A glass spirit vial on top of a small telescope needs a housing. Lengths are from the housing's middle.

- The vial is 10 mm in diameter and 40 mm long, with marks 4 mm either side of the middle. The bubble must be seen from above, out to both marks.
- The vial is bedded in plaster after it has been tilted true to the telescope, by up to 1 degree.
- Underneath, the housing is soldered into a hollow saddle of 13.1 mm diameter, 5 mm wide and 16 mm long.
- Each end is closed by a screwed cap with a plug 11.5 x 0.5 mm, 3.5 mm long.
- The telescope's barrel runs parallel, 9 mm below the housing's centre line.
- Polished, indoors; 1,000 a year.

Drawn brass tube, C260, suits a plain round housing that must take solder and a polish. At 13 mm outside it fits the saddle with 0.1 mm for solder, and stays 2.5 mm clear of the barrel.

The bore is 11 mm, 1 mm more than the vial. Over the vial's 40 mm that allows about 1/40 rad, or 1.4 degrees, of tilt either way while the plaster sets.

The tube is 53 mm long, so between the two plugs 46 mm remains and the vial has 3 mm free at each end. The threads run 4.5 mm deep and leave a wall of 0.75 mm.

A round-ended window, 20 x 7 mm, is milled in the top. It shows both marks with 6 mm beyond each, and its edges still overlap the 10 mm vial on both sides.

CAD program (FreeCAD, mm):

```python
"""Level tube. It runs along z from its middle, and its top is toward +y."""

import FreeCAD as App
import Part
from FreeCAD import Vector

LEVEL_D = 13
LEVEL_L = 53
LEVEL_WINDOW = (20, 7)
LEVEL_BORE = 11
LEVEL_THREAD = 4.5
PLUG_M = 11.5

end, seat = LEVEL_L / 2, LEVEL_L / 2 - LEVEL_THREAD
tube = Part.makeCylinder(LEVEL_D / 2, LEVEL_L, Vector(0, 0, -end))
tube = tube.cut(Part.makeCylinder(LEVEL_BORE / 2, LEVEL_L, Vector(0, 0, -end)))
for z in (-end, seat):
    tube = tube.cut(Part.makeCylinder(PLUG_M / 2, LEVEL_THREAD, Vector(0, 0, z)))

length, width = LEVEL_WINDOW
r = width / 2
c = length / 2 - r
outline = Part.Wire([
    Part.LineSegment(Vector(r, 0, -c), Vector(r, 0, c)).toShape(),
    Part.Arc(Vector(r, 0, c), Vector(0, 0, c + r), Vector(-r, 0, c)).toShape(),
    Part.LineSegment(Vector(-r, 0, c), Vector(-r, 0, -c)).toShape(),
    Part.Arc(Vector(-r, 0, -c), Vector(0, 0, -c - r), Vector(r, 0, -c)).toShape(),
])
window = Part.Face(outline).extrude(Vector(0, LEVEL_D, 0))

result = tube.cut(window).removeSplitter()
Part.show(result)
```
